A felt pad must wipe oil onto a cloth cutter's turning knife, and swing out of the way when the knife is changed. Design its holder.

Datum: the pivot's axis and the knife's outer face, z = 0, with z outward. The knife's centre is 57.8 mm from the pivot. The knife has eight sides: its radius is 50 mm at the corners and 47.7 mm at the middle of each side.

- Felt: 7.3 mm diameter, 6 mm thick; it should be pressed about 0.6 mm against the knife, near its rim.
- Pivot screw: 5.5 mm shank, 8.3 mm head with its top at z 9. It lets the holder lift 2.2 mm.
- Spring under the head: 8.3 mm outside, 7.5 mm long when fitted, standing at z −1.
- Seat on the gearbox at z −4, with one key 2 mm wide and 1.2 mm high, 3.2 to 5.8 mm from the axis. The key points 10.5° off the line to the knife's centre.
- Two positions, 90° apart, each held by the key.
- The user drips oil in from outside. 4,000 a year.

The holder is a short arm, 11.5 mm wide, on a hub that reaches down to the gearbox's seat. An 8.8 mm well in the hub takes the spring and screw head, and a 5.8 mm hole fits the shank.

Two slots in the hub's end, 2.5 mm wide and 90° apart, fit over the key. Lifting the holder 2.2 mm clears the 1.2 mm key, and the spring seats it again after the turn. Parked, the arm stays about 1 mm outside the knife's rim, so the knife can come straight out.

The felt sits 15.5 mm from the pivot, which puts its middle at about 42.6 mm knife radius, and the arm ends at 20.5 mm. At 13.5 mm from the pivot the felt would reach 48.2 mm knife radius, 0.5 mm past the cutting edge at the middle of each side, and the edge would shave it. Here it reaches 46.3 mm and stays nearly 1.5 mm inside a new knife's edge. Once grinding has taken more than that off the knife's radius, the felt will be shaved after all. Its 6.5 mm seat grips the 7.3 mm felt, and the seat's floor at z 5.4 leaves 0.6 mm of squeeze. A 3.5 mm hole behind it lets the oil in.

Glass-filled nylon stands oil and is injection-moulded. A pocket in the arm's back avoids a thick lump between hub and felt. Its outer end, 11 mm from the pivot, leaves a wall of 1.25 mm to the felt's seat; a pocket that ended at 9 mm would leave 3.25 mm.

CAD program (FreeCAD, mm):

```python
"""Oiler."""

from math import radians, tan

import FreeCAD as App
import Part
from FreeCAD import Vector

PAD_Z = -4
OILER_D = 11.5
OILER_BACK = 2
OILER_FACE = 9
OILER_REACH = 15.5  # keeps the felt inside a new knife's edge
FELT_SEAT_D = 6.5
FELT_T = 6
FELT_SQUEEZE = 0.6
OILER_FLOOR = -1
KEY_W, KEY_H, PARKED = 2, 1.2, -90  # a key on the gearbox holds the oiler at work or parked

Z = Vector(0, 0, 1)


def boss(d, z0, z1, draft=0):
    """A round boss about z from z0 to z1, narrowing by the draft."""
    height = abs(z1 - z0)
    base = Vector(0, 0, z0)
    axis = Z if z1 > z0 else -Z
    if draft == 0:
        return Part.makeCylinder(d / 2, height, base, axis)
    end_r = d / 2 - height * tan(radians(draft))
    return Part.makeCone(d / 2, end_r, height, base, axis)


def rounded_wire(x, y0, y1, r0, r1, z):
    """A rectangle from -x to x and y0 to y1, with corner radii r0 at y0 and r1 at y1."""
    arcs = [
        Part.makeCircle(radius, Vector(cx, cy, z), Z, start, start + 90)
        for cx, cy, radius, start in (
            (x - r1, y1 - r1, r1, 0),
            (r1 - x, y1 - r1, r1, 90),
            (r0 - x, y0 + r0, r0, 180),
            (x - r0, y0 + r0, r0, 270),
        )
    ]
    edges = []
    for arc, following in zip(arcs, arcs[1:] + arcs[:1]):
        start = arc.valueAt(arc.LastParameter)
        end = following.valueAt(following.FirstParameter)
        edges += [arc, Part.makeLine(start, end)]
    return Part.Wire(edges)


def rounded_block(x, y0, y1, r0, r1, z0, z1, draft):
    """A rounded rectangle raised from z0 to z1, narrowing by the draft."""
    d = (z1 - z0) * tan(radians(draft))
    bottom = rounded_wire(x, y0, y1, r0, r1, z0)
    top = rounded_wire(x - d, y0 + d, y1 - d, r0 - d, r1 - d, z1)
    return Part.makeLoft([bottom, top], True, True)


r = OILER_D / 2
body = rounded_block(r, -20.5, r, 4, r - 0.05, OILER_BACK, OILER_FACE, 1)
face_edges = [
    e for e in body.Edges if all(abs(v.Z - OILER_FACE) < 1e-4 for v in e.Vertexes)
]
body = body.makeFillet(0.5, face_edges)

key_slot = Part.makeBox(
    KEY_W + 0.5, 5, KEY_H + 0.4, Vector(-(KEY_W + 0.5) / 2, -4.5 - 5 / 2, PAD_Z)
)
pocket = rounded_block(
    7.6 / 2, -8.6 - 4.8 / 2, -8.6 + 4.8 / 2, 1, 1, OILER_BACK, OILER_FACE - 2, 1
)

result = body.fuse(boss(OILER_D - 0.1, OILER_BACK, PAD_Z, 1))
for tool in (
    boss(8.8, OILER_FACE, OILER_FLOOR, 0.6),
    boss(5.8, PAD_Z, OILER_FLOOR),
    key_slot,
    key_slot.rotated(Vector(0, 0, 0), Z, -PARKED),
    pocket,
    boss(FELT_SEAT_D, OILER_BACK, FELT_T - FELT_SQUEEZE).translated(Vector(0, -OILER_REACH, 0)),
    boss(3.5, OILER_BACK, OILER_FACE).translated(Vector(0, -OILER_REACH, 0)),
):
    result = result.cut(tool)
result = result.removeSplitter()

Part.show(result)
```
